Design the bracket that hangs one end of a 1U panel on a 19-inch rack post. Both ends need one, so 6,000 a year, ideally a single part for left and right. Its front should lie flush with the panel's face.

Measure from the middle of the body's front vertical edge. The rack's hole column is 11.55 mm outward, with M6 screws 15.875 mm above and below the middle. The panel's overall width ends 20.3 mm outward, and its height may be 43.65 mm. Behind the post's front there is only 4 mm between body and post. The body's side has M4 threads 14 and 34 mm back, 12 mm above and below the middle; their flat-head screws are 7.5 mm across with heads 1.4 mm deep. When a cord is yanked down at the back, one bracket carries 2,280 N mm, tipping the body's tail downwards. It must also connect the body electrically to the post.

The tipping load and the screw heads set the thickness. The lower rack screw holds the load over 37.6 mm, so it pulls with 61 N at 11.55 mm from the body. Half the flange in 1.9 mm steel sees 61 x 11.55 / (21.7 x 1.9² / 6) = 54 MPa, well below the yield of DC01.

That thickness also buries the 1.4 mm screw heads and leaves 2.1 mm between the leg and the post. The leg is 42.5 mm long, to take both pairs of screws.

At 6,000 a year, a small progressive die can pierce, coin the countersinks, trim and fold it. Everything is symmetrical about mid-height, so turning the part over makes the other hand.

The rack slots are 10 x 7 mm, giving an M6 screw 2 mm either way sideways. At 43.4 mm height, 2.3 mm of steel remains beyond them, more than one thickness. A T-shaped opening lies between them. The part is powder-coated, with the countersinks and the flange's back left bare for contact.

The model, in CadQuery:

```python
"""Ear. One bracket for either side; its origin is the middle of the chassis's front corner."""

import cadquery as cq

RACK_W, BOLT_W, BOLT_H = 482.6, 465.1, 31.75
SLOT_L, SLOT_W = 10, 7
WIDTH = 442
HEIGHT = 43.4
MID = HEIGHT / 2
LOW, HIGH = MID - 12, MID + 12  # rows of screws
EAR_SCREW_Y = (14, 34)
EAR_SCREWS = [(y, z) for y in EAR_SCREW_Y for z in (LOW, HIGH)]
M4_HEAD = 7.5
M4_HOLE = 5.3
EAR_T, EAR_R, EAR_LEG, EAR_CORNER = 1.9, 1.5, 42.5, 2
EAR_W = (RACK_W - WIDTH) / 2
SLOT_X = (BOLT_W - WIDTH) / 2
TEE_L, TEE_W = 11.5, 5.4
TEE_X = SLOT_X + (SLOT_L - TEE_W) / 2

ear = (
    cq.Workplane("XY", origin=(0, 0, -MID))
    .polyline([(0, 0), (EAR_W, 0), (EAR_W, EAR_T), (EAR_T, EAR_T), (EAR_T, EAR_LEG), (0, EAR_LEG)])
    .close()
    .extrude(HEIGHT)
    .edges(cq.selectors.NearestToPointSelector((EAR_T, EAR_T, 0)))
    .fillet(EAR_R)
    .edges(cq.selectors.NearestToPointSelector((0, 0, 0)))
    .fillet(EAR_R + EAR_T)
    .edges("(|Y and >X) or (|X and >Y)")
    .fillet(EAR_CORNER)
)

# rack bolt slots
front = cq.Workplane("XZ")
ear = (
    ear.copyWorkplane(front)
    .pushPoints([(SLOT_X, -BOLT_H / 2), (SLOT_X, BOLT_H / 2)])
    .slot2D(SLOT_L, SLOT_W)
    .cutBlind(-EAR_T)
)

# tee slot: the upright, then the leg that runs into it
ear = (
    ear.copyWorkplane(front)
    .pushPoints([(TEE_X, 0)])
    .slot2D(TEE_L, TEE_W, 90)
    .cutBlind(-EAR_T)
)
ear = (
    ear.copyWorkplane(front)
    .moveTo(TEE_X, TEE_W / 2)
    .lineTo(SLOT_X - (SLOT_L - TEE_W) / 2, TEE_W / 2)
    .threePointArc((SLOT_X - SLOT_L / 2, 0), (SLOT_X - (SLOT_L - TEE_W) / 2, -TEE_W / 2))
    .lineTo(TEE_X, -TEE_W / 2)
    .close()
    .cutBlind(-EAR_T)
)

# countersunk screws into the chassis
ear = (
    ear.copyWorkplane(cq.Workplane("YZ", origin=(EAR_T, 0, 0)))
    .pushPoints([(y, z - MID) for y, z in EAR_SCREWS])
    .cskHole(M4_HOLE, M4_HEAD, 90)
)

result = ear
```
